A fitter turns this piece to set how hard a prosthetic knee brakes under the wearer's weight. It stands upright in a shelf of the knee's frame and lifts a valve plunger.

Heights are from the shelf's underside. The shelf is 10 mm thick and threaded M8 x 0.5, above a rebate 2.35 mm deep in its underside. The plunger's end rests on the piece at 29.5 mm. A bumper nut, M8 x 1 and 8 mm high, rides on it with its lower face at 18.7 mm and can be run up by 2 mm. The bumper presses the nut down with up to about 1.2 kN.

From that middle setting, travel must end positively at 0.35 mm down and 0.45 mm up. A nylon-tipped screw brakes the thread at 6 mm. The fitter works from behind with a 2 mm pin, through a window that starts at 10.5 mm. Water gets in. 3,000 a year.

Fine adjustment and positive ends of travel shape this screw. The M8 x 0.5 thread moves it by 0.06 mm for each of the eight pin holes. They sit round an 18 mm ring between 12 and 16.5 mm, inside the window and below the nut.

A shoulder at 10.35 mm lands on the shelf after 0.35 mm of downward travel. Near the lower end, a groove of 6 mm diameter takes a DIN 6799 clip. The clip's upper face lies at 1.9 mm and meets the rebate after 0.45 mm upward.

Above the ring, M8 x 1 runs from 18.5 to 29.5 mm, which covers the nut's whole travel. The thread reliefs are 6.6 mm across; 1.2 kN puts 35 MPa on them.

Stainless 316 resists the water. Everything but the pin holes is round, so it is turned and threaded from both ends; the holes are drilled in a jig.

The model, in CadQuery:

```python
"""Stance screw."""

import math
import cadquery as cq

LEAD = 0.4  # lead-in chamfer
RELIEF = 2
PLUNGER_Z = -47.5
STANCE_THREAD = 8
STANCE_Z = -77
STANCE_RING_Z = -65
RING_D = 18
RING_H = 4.5
PIN_HOLE = 2.1
PIN_HOLES = 8
CLIP_GROOVE_D = 6
CLIP_GROOVE_W = 0.75
CLIP_LAND = 1.2
STANCE_DOWN = 0.35
SHELF_Z = (-77, -67)

JIG_POINT = math.tan(math.radians(31))
STANCE_SHOULDER = SHELF_Z[1] + STANCE_DOWN - STANCE_Z


def pin_tool_hole(z, depth=3):
    """The room of one hole in the setting ring, along X, with a drill's point at the end."""
    mouth, r = RING_D / 2, PIN_HOLE / 2
    return (
        cq.Workplane("XY", origin=(0, 0, z))
        .polyline([(mouth, 0), (mouth, r), (mouth - depth, r), (mouth - depth - JIG_POINT * r, 0)])
        .close()
        .revolve(360, (0, 0), (1, 0))
    )


r, ring, low, top = STANCE_THREAD / 2, RING_D / 2, STANCE_RING_Z - STANCE_Z, PLUNGER_Z - STANCE_Z
high, root, groove = low + RING_H, r - 0.7, CLIP_GROOVE_D / 2

screw = (
    cq.Workplane("XZ")
    .polyline([
        (0, 0), (r - LEAD, 0), (r, LEAD),
        (r, CLIP_LAND), (groove, CLIP_LAND), (groove, CLIP_LAND + CLIP_GROOVE_W), (r, CLIP_LAND + CLIP_GROOVE_W),
        (r, STANCE_SHOULDER - RELIEF), (root, STANCE_SHOULDER - RELIEF), (root, STANCE_SHOULDER),
        (r + 1.5, STANCE_SHOULDER), (r + 1.5, low),
        (ring - LEAD, low), (ring, low + LEAD), (ring, high - LEAD), (ring - LEAD, high),
        (root, high), (root, high + RELIEF), (r, high + RELIEF),
        (r, top - 0.7), (root, top), (0, top),
    ])
    .close()
    .revolve(360, (0, 0), (0, 1))
)

pin_hole = pin_tool_hole(low + RING_H / 2)
for angle in range(0, 360, 360 // PIN_HOLES):
    screw = screw.cut(pin_hole.rotate((0, 0, 0), (0, 0, 1), angle))

result = screw
```
